A draw-wire encoder on the truck's deck measures the lift height. It needs a cover against knocks and falling dirt.

Datum: the encoder's centre on the deck, x toward the forks, y toward the tower. The encoder is 70 x 70 and 110 high; its foot reaches 47 each way along y. The wire leaves straight up at x = 7, y = 15 back from the tower, that is y = -15. A mast cable of 11 diameter comes up through the deck at x = -7, y = 75, and goes on upward.

The tower's wall is at y = 117. Parts of the lift carriage pass beyond y = -76, and an arm comes down to 290 above the deck. The deck has M5 threads at x = 58, y = -25 and 88, and ends at x = 65. Service must reach the encoder from the front. 150 a year.

The tower already closes one side, so the cover needs only a front, a top and a wall toward the carriage. I fold these and a foot from one piece of 2 mm DC01, laser-cut and powder coated. Nothing is welded.

The top lies 170 above the deck, and its underside 58 over the encoder. The side wing has its outer face at y = -50: that clears the encoder's foot by 1 mm and the passing carriage by 26. It is 154 high and stops short of the deck and the top, so that the bends don't meet in a corner. The back stays open toward the mast.

A 12 mm hole lets the wire run without touching. The cable gets a 40 mm hole for a rubber grommet. The foot points forward, where two M5 screws can be reached from the front. With them out, the cover slides up along the cable and the wire. Even with the lift down it has 120 mm to the arm, which bares the whole encoder.

The part in build123d (millimetres):

```python
"""Encoder cover. Foot, front and top in one strip, with a wing toward the carriage.

Drawn in the truck's coordinates: the encoder's centre on the deck is at (-445, -435, 300), and y runs away from the tower.
"""

import math
from build123d import *

X = Vector(1, 0, 0)
Z = Vector(0, 0, 1)
SHEET, SHEET_BEND = 2, 3
DECK_Z = 300
TOWER_FRONT = -380
BOX_X, BOX_Y, BOX_TOP = (-490, -398), (-548, -385), 470
CHAIN_X = -505
SHEAVE_Y = 420
SHEAVE_W = 41
PULLEY_R = 90
PULLEY_W = 40
SHEAVE_X = CHAIN_X - 18
PULLEY_X = SHEAVE_X + SHEAVE_W
HOSE_X = PULLEY_X + PULLEY_W / 2
DROP_Y = SHEAVE_Y + PULLEY_R
DRAW_WIRE = (PULLEY_X + PULLEY_W + 4, -SHEAVE_Y)
GROMMET_D = 40
CLEAR = {3: 3.4, 5: 5.5, 6: 6.6, 8: 9, 10: 11, 12: 13.5, 20: 22}


def shifted(path, by):
    """The open path moved to its left."""
    points = [Vector(*p) for p in path]
    normals = [Z.cross(b - a).normalized() for a, b in zip(points, points[1:])]
    pairs = zip([normals[0], *normals], [*normals, normals[-1]])
    return [tuple(p + (m + n) * (by / (1 + m.dot(n))))[:2] for p, (m, n) in zip(points, pairs)]


def bent_section(path, thickness, radius):
    """Section of a folded sheet that lies to the left of the path, with this inside radius."""
    other = shifted(path, thickness)
    with BuildSketch() as sketch:
        Polygon(*path, *other[::-1], align=None)
        for i in range(1, len(path) - 1):
            left = (Vector(*path[i]) - Vector(*path[i - 1])).cross(Vector(*path[i + 1]) - Vector(*path[i])).Z > 0
            for corner, outside in ((path[i], left), (other[i], not left)):
                fillet(sketch.vertices().sort_by_distance((*corner, 0))[0], radius + thickness * outside)
    return sketch.sketch


def flange(start, end, angle, length, thickness, radius, spread=(0, 0), up=Z):
    """A flange folded down from the top edge start-end of a sheet that lies to its left; spread widens its ends for a mitre."""
    start, end = Vector(start), Vector(end)
    along, width = (end - start).normalized(), (end - start).length
    out, turn = along.cross(up), math.radians(angle)
    hinge = start - up * (radius + thickness)
    normal = up * math.cos(turn) + out * math.sin(turn)
    with BuildPart() as part:
        with BuildSketch(Plane(start, x_dir=along, z_dir=out)):
            Rectangle(width, thickness, align=(Align.MIN, Align.MAX))
        revolve(axis=Axis(hinge, along), revolution_arc=angle)
        with BuildSketch(Plane(hinge + normal * radius, x_dir=along, z_dir=normal)):
            Polygon((0, 0), (-spread[0], -length), (width + spread[1], -length), (width, 0), align=None)
        extrude(amount=thickness)
    return part.part


def on_face(points, z):
    return [(x, y, z) for x, y in points]


BOX_SCREWS = [(BOX_X[1] + 11, BOX_Y[0] + 25), (BOX_X[1] + 11, BOX_Y[1] - 25)]

(back, front), (y0, y1) = BOX_X, BOX_Y
corner = SHEET + SHEET_BEND
with BuildPart() as cover:
    section = bent_section([(TOWER_FRONT, DECK_Z + SHEET), (front, DECK_Z + SHEET), (front, BOX_TOP), (back, BOX_TOP)], SHEET, SHEET_BEND)
    extrude(Plane.XZ.offset(-y0) * section, y0 - y1 + corner)
    add(flange((front, y1 - corner, DECK_Z + 8), (front, y1 - corner, BOX_TOP - 8), 90, front - back - corner, SHEET, SHEET_BEND, up=X))
    with Locations(*on_face(BOX_SCREWS, DECK_Z + SHEET)):
        Hole(CLEAR[5] / 2, SHEET)
    with Locations((HOSE_X, -DROP_Y, BOX_TOP)):
        Hole(GROMMET_D / 2, SHEET)
    with Locations((*DRAW_WIRE, BOX_TOP)):
        Hole(6, SHEET)

result = cover.part
```
